Design the lower outer skin of a 10 kg drone's centre section, 100 a year: a fuselage 115 mm wide, narrowing to 85 at the rear, blending into wing stubs that end 187.5 mm either side of the centreline, 660 mm from nose ring to tail cone, glued to an upper skin and to frames inside that support it. Measured from the front seam, it leaves room for a 64 x 214 mm belly door at 117.5, a 70 x 128 camera cover at 161 (123 right), a 66 mm square plate at 137 (139 left), a bonded 26 x 76 cooling plate at 589, an 18 mm hook post at 285, a switch with a 7 x 13 body and a 15 x 23 outer flange in an 11 x 19 opening at 72 (95 right), a blower's air intake in the right flank at 112, and, 171 either side, 9 mm anchor bosses through the leading edge, each held by an M3 screw from below at 87. In a parachute shock each stub twists with 74 N·m; outside it meets rain and -25 to +40 °C.

The shell is a large, thin, doubly curved surface needed 100 times a year. Thermoformed PC-ABS suits that: one mould gives the whole shape, and a router cuts the edges and openings afterwards.

The wall is 0.8 mm. That is light, and the frames glued inside keep it from buckling under the 74 N·m twist. It splits from the upper skin along the surface through the wing's chords, so the sheet draws off the mould and the seam falls on the leading and trailing edges. Where wing and fuselage meet, the sheet bridges the corner by 1.3 mm, because it would not form into a sharp one.

Covers that come off get a 0.4 mm gap all round. The cooling plate is bonded, so it gets only 0.15 mm for glue. The post passes an 18.3 mm hole, the M3 screws 4 mm holes, and the anchor bosses notches 9.6 mm wide. The blower breathes through a 6 mm hole.

The model, in build123d:

```python
"""Lower shell. x runs left from the centreline, y aft and z up; the front seam lies at y = 240."""

import functools
import math
from bisect import bisect
from build123d import *

HALF_SPAN, JOINT = 1404.5, 187.5
WING_ROOT = (223, 31, 462, 4.5, 50)  # on the centreline: leading edge y and z, chord, trailing edge z, thickness
WING_TIP = (974, -9, 246, -15, 23)
CAMBER, REFLEX = 0.07, 0.85  # low-moment mean line
TRAIL = 1.75  # trailing edge thickness: two skins and their bond line
WALL = 0.8
GLUE = 0.15  # bond line
ROOT_BLEND = 1.3  # between wing and fuselage
SEAM = 0.4  # round a cover
POD = [  # y, half width, half width of the shoulder that fairs into the wing, bottom, top, widest line, fullness above and below
    (230, 57.5, 57.5, -57, 56, 30, 2, 2.5),
    (256, 57.5, 57.5, -57, 55.5, 29, 2, 2.5),
    (350, 57.5, 96, -57, 55, 22, 2, 2.4),
    (450, 57, 100, -57, 55, 16, 2, 2.3),
    (550, 57, 68, -56, 59.5, 11, 2.1, 2.2),
    (660, 56.5, 56.5, -52.5, 63.5, 6, 2.2, 2.1),
    (790, 52, 52, -44.5, 63.5, -1, 2.1, 2.1),
    (880, 45, 45, -37, 56, -6, 2.1, 2),
    (915, 40.5, 40.5, -31.5, 51, -6, 2.1, 2),
    (955, 32.5, 32.5, -25, 40, 3, 2, 2),
    (985, 28, 28, -21, 35, 7, 2, 2),
    (1060, 23.5, 23.5, -16.5, 30.5, 7, 2, 2),
]
POD_FRONT, POD_REAR, TAIL_END = 240, 900, 1060  # seams of nose ring and tail cone
CUSHION_DOOR = (0, 357.5, 64, 214, 10)
CAMERA_COVER = (-123, 401, 70, 128, 5)
VIDEO_PLATE = (139, 377, 66, 66, 4)
HEAT_PLATE = (0, 829, 26, 76, 3)
SWITCH_HOLE = (-95, 312, 11, 19, 2)
BRIDLE_X, BRIDLE_Y, BOSS_D = 171, 327, 9
INTAKE, INTAKE_D = (352, 211), 6  # for the cushion's blower: y, angle round the fuselage
HOOK_Y = 525
POST_D = 18
HANG = (Align.CENTER, Align.CENTER, Align.MAX)


def mix(a, b, share):
    return a + (b - a) * share


def foil_point(row, f, side, inset):
    """y and z of a section's upper (1), lower (-1) or mean (0) line at the share f of its chord."""
    y, z, chord, z_trail, thick = row

    def at(f):
        half = 5 * thick * (0.2969 * f**0.5 - 0.126 * f - 0.3516 * f**2 + 0.2843 * f**3 - 0.1036 * f**4) + TRAIL / 2 * f
        return y + chord * f, mix(z, z_trail, f) + CAMBER * chord * f * (1 - f) * (REFLEX - f) + side * half

    (y0, z0), (y1, z1) = at(f), at(f + 1e-9)
    slope, sweep = math.atan2(z1 - z0, y1 - y0), math.atan2(WING_TIP[0] - WING_ROOT[0], HALF_SPAN)
    return y0 + side * inset * math.sin(slope) * (1 - f) / math.cos(sweep), z0 - side * inset * math.cos(slope)


def wing_point(x, f, side, inset=0):
    return (x, *(mix(a, b, abs(x) / HALF_SPAN) for a, b in zip(foil_point(WING_ROOT, f, side, inset), foil_point(WING_TIP, f, side, inset))))


def chord_y(x, f):
    return wing_point(x, f, 0)[1]


def wing_z(x, y, side, inset=0):
    low, high = 0, 1
    for _ in range(22):
        f = (low + high) / 2
        low, high = (f, high) if wing_point(x, f, side, inset)[1] < y else (low, f)
    return wing_point(x, f, side, inset)[2]


def parting_z(x, y):
    """The surface through the chords, on which upper and lower skins meet."""
    (_, y0, z0), (_, y1, z1) = wing_point(x, 0, 0), wing_point(x, 1, 0)
    return mix(z0, z1, (y - y0) / (y1 - y0))


def eased(rows, at):
    """A row between the given ones, on curves that never overshoot them."""
    rates = [[(v - u) / (b[0] - a[0]) for u, v in zip(a, b)] for a, b in zip(rows, rows[1:])]
    slopes = [rates[0], *([2 * p * q / (p + q) if p * q > 0 else 0 for p, q in zip(a, b)] for a, b in zip(rates, rates[1:])), rates[-1]]
    k = min(max(bisect([row[0] for row in rows], at) - 1, 0), len(rows) - 2)
    h = rows[k + 1][0] - rows[k][0]
    t = (at - rows[k][0]) / h
    return [(1 + 2 * t) * (1 - t) ** 2 * a + t * (1 - t) ** 2 * h * p + t * t * (3 - 2 * t) * b + t * t * (t - 1) * h * q for a, b, p, q in zip(rows[k], rows[k + 1], slopes[k], slopes[k + 1])]


@functools.cache
def pod_row(y):
    return eased(POD, y)


def pod_point(y, angle, inset=0, side=-1):
    """A point round the fuselage; side 1 takes the shoulder's width."""

    def at(y, angle):
        _, half, shoulder, bottom, top, mid, upper, lower = pod_row(y)
        c, s = math.cos(math.radians(angle)), math.sin(math.radians(angle))
        high, n = (top - mid, upper) if s > 0 else (bottom - mid, lower)
        r = (abs(c) ** n + abs(s) ** n) ** (-1 / n)
        return Vector((shoulder if side > 0 else half) * r * c, y, mid + high * r * abs(s))

    normal = (at(y + 0.5, angle) - at(y - 0.5, angle)).cross(at(y, angle + 0.5) - at(y, angle - 0.5)).normalized()
    across = Vector(normal.X, 0, normal.Z)
    return at(y, angle) - across * (inset / across.length**2)


def pod_half_width(y, z, inset=0, side=-1):
    _, half, shoulder, bottom, top, mid, upper, lower = pod_row(y)
    half, crown, n = (shoulder, top, upper) if side > 0 else (half, bottom, lower)
    return (half - inset) * (1 - (abs(mid - z) / (abs(mid - crown) - inset)) ** n) ** (1 / n)


def skin_z(x, y, side):
    """Height of the upper (1) or lower (-1) skin; beside the aircraft, of the parting."""
    heights = [parting_z(x, y)]
    if chord_y(x, 0) < y < chord_y(x, 1):
        heights.append(wing_z(x, y, side))
    _, half, shoulder, bottom, top, mid, upper, lower = pod_row(min(max(y, POD[0][0]), TAIL_END))
    half, crown, n = (shoulder, top, upper) if side > 0 else (half, bottom, lower)
    if abs(x) < half:
        heights.append(mix(mid, crown, (1 - abs(x / half) ** n) ** (1 / n)))
    return side * max(side * z for z in heights)


SHARES = [1 - math.cos(math.pi * k / 40) for k in range(21)]  # of the chord, close together round the nose


def curve(points):
    return Edge.make_spline(points, parameters=list(range(len(points))))


def wing_section(x, inset):
    points = [Vector(wing_point(x, f, 1, inset)) for f in SHARES[::-1]] + [Vector(wing_point(x, f, -1, inset)) for f in SHARES[1:]]
    past = [p + Vector(0, 1, 0) for p in (points[-1], points[0]) if inset]  # the room stays open at the trailing edge
    return Wire([curve(points), *Wire.make_polygon([points[-1], *past, points[0]], close=False).edges()])


def stations(x0, x1):
    return [x0, 0, x1] if x0 * x1 < 0 else [x0, x1]


@functools.cache
def wing_body(x0, x1, inset=0):
    return Solid.make_loft([wing_section(x, inset) for x in stations(x0, x1)], ruled=True)


HOOP = range(-90, 270, 15)


def hoop(points):
    return Wire([Edge.make_spline(points, periodic=True, parameters=list(range(len(points) + 1)))])


def pod_hoop(y, inset=0, side=-1):
    return hoop([pod_point(y, angle, inset, side) for angle in HOOP])


@functools.cache
def pod_body(y0, y1, inset=0, side=-1):
    count = max(round((y1 - y0) / 18), 2)
    return Solid.make_loft([pod_hoop(mix(y0, y1, k / count), inset, side) for k in range(count + 1)])


def beyond_parting(x0, x1, side, gap=0.05, y0=POD[0][0] - 30, y1=1260, reach=150):
    """All that lies on one side of the parting."""
    rims = [[(x, y, parting_z(x, y) + side * gap) for y in (y0, y1)] + [(x, y1, side * reach), (x, y0, side * reach)] for x in stations(x0, x1)]
    return Solid.make_loft([Wire.make_polygon(rim) for rim in rims], ruled=True)


def span_box(x0, x1, y0, y1, z0=-100, z1=100):
    return Solid.make_box(x1 - x0, y1 - y0, z1 - z0, Plane((x0, y0, z0)))


def centre_room(side):
    return wing_body(-JOINT - 8, JOINT + 8, WALL).fuse(pod_body(POD_FRONT - 7, POD_REAR + 7, WALL, side))


def root_blend(side):
    """The formed sheet bridges the corner between wing and fuselage."""
    sections, front, rear = [], 610 if side > 0 else 275, chord_y(55, 1) - 1
    count = round((rear - front) / 16)
    for y in (mix(front, rear, k / count) for k in range(count + 1)):
        z = wing_z(57, y, side)
        x, high = pod_half_width(y, z, side=side), z + side * ROOT_BLEND
        sections.append(Wire.make_polygon([(x + ROOT_BLEND, y, z - side * 0.2), (pod_half_width(y, high, side=side) - 0.2, y, high), (x - 0.3, y, z - side * 0.3)]))
    return Solid.make_loft(sections)


@functools.cache
def centre_skin(side):
    """The upper or lower skin of the centre section, before its covers are cut out."""
    with BuildPart() as skin:
        add(wing_body(-JOINT - 6, JOINT + 6))
        add(pod_body(POD_FRONT - 5, POD_REAR + 5, 0, side))
        add(centre_room(side), mode=Mode.SUBTRACT)
        add([handed(root_blend(side), hand) for hand in (1, -1)])
        add(beyond_parting(-JOINT - 10, JOINT + 10, side), mode=Mode.INTERSECT)
        add(span_box(0.1 - JOINT, JOINT - 0.1, POD_FRONT + 0.1, POD_REAR - 0.1), mode=Mode.INTERSECT)
    return skin.part


def place(origin, z_dir=(0, 0, 1), x_dir=None):
    z_dir = Vector(z_dir).normalized()
    x_dir = Vector(x_dir or ((1, 0, 0) if abs(z_dir.X) < 0.8 else (0, 1, 0)))
    return Location(Plane(Vector(origin), x_dir - z_dir * x_dir.dot(z_dir), z_dir))


def mirrored(where, flat=False):
    """The place on the other wing, for a piece that is symmetric about its XZ plane, or flat about its XY plane."""
    plane = Plane(where)
    origin, x_dir, z_dir = (Vector(-v.X, v.Y, v.Z) for v in (plane.origin, plane.x_dir, plane.z_dir))
    return Location(Plane(origin, x_dir, -z_dir if flat else z_dir))


def both(*places, flat=False):
    return [*places, *(mirrored(where, flat) for where in places)]


def on_skin(x, y, side, x_dir=None):
    """A place on the skin, z pointing out of it."""
    slope_x, slope_y = ((skin_z(x + dx, y + dy, side) - skin_z(x - dx, y - dy, side)) / 2 for dx, dy in ((1, 0), (0, 1)))
    return place((x, y, skin_z(x, y, side)), Vector(-slope_x, -slope_y, 1) * side, x_dir)


def on_pod(y, angle):
    """A place on the fuselage's flank, z pointing out of it."""
    at = functools.partial(pod_point, side=1 if angle < 180 else -1)
    return place(at(y, angle), (at(y + 1, angle) - at(y - 1, angle)).cross(at(y, angle + 1) - at(y, angle - 1)))


BRIDLE_SCREW = on_skin(BRIDLE_X, BRIDLE_Y, -1)
BRIDLE_NOSE = Vector(wing_point(BRIDLE_X, 0, 0))
INTAKE_HOLE = [(on_pod(*INTAKE) * Pos(0, 0, 1), INTAKE_D, 3)]


def cover_outline(cover, grow=0):
    x, y, width, length, radius = cover
    with BuildSketch() as outline:
        with Locations((x, y)):
            RectangleRounded(width + 2 * grow, length + 2 * grow, max(radius + grow, 1))
    return outline.sketch


def hole_outlines(points, diameter):
    with BuildSketch() as holes:
        with Locations(*[tuple(p)[:2] for p in points]):
            Circle(diameter / 2)
    return holes.sketch


def under(screws):
    return [where.position for where in screws]


def bridle_notches():
    with BuildSketch() as notches:
        with Locations(*[(way * BRIDLE_X, BRIDLE_NOSE.Y - 4) for way in (1, -1)]):
            RectangleRounded(BOSS_D + 0.6, 20, 2)
    return notches.sketch


def lower_shell_cuts():
    covers = [cover_outline(cover, SEAM) for cover in (CUSHION_DOOR, CAMERA_COVER, VIDEO_PLATE)]
    return [*covers, cover_outline(HEAT_PLATE, GLUE), cover_outline(SWITCH_HOLE), bridle_notches(), hole_outlines([(0, HOOK_Y)], POST_D + 0.3), hole_outlines(under(both(BRIDLE_SCREW)), 4)]


def prism(outline, z0=-100, z1=100):
    return Part([Solid.extrude(face.moved(Pos(0, 0, z0)), (0, 0, z1 - z0)) for face in outline.faces()])


def trimmed(skin, cuts=(), keep=None, hand=1):
    with BuildPart() as piece:
        add(skin)
        if keep:
            add(prism(keep), mode=Mode.INTERSECT)
        for cut in cuts:
            add(prism(cut), mode=Mode.SUBTRACT)
    return handed(piece.part, hand)


def handed(left, hand):
    return left if hand > 0 else left.mirror(Plane.YZ)


blank = trimmed(centre_skin(-1), lower_shell_cuts())
holes = INTAKE_HOLE

with BuildPart() as piece:
    add(blank)
    for where, diameter, depth in holes:
        with Locations(where):
            Cylinder(diameter / 2, depth, align=HANG, mode=Mode.SUBTRACT)

result = piece.part
```
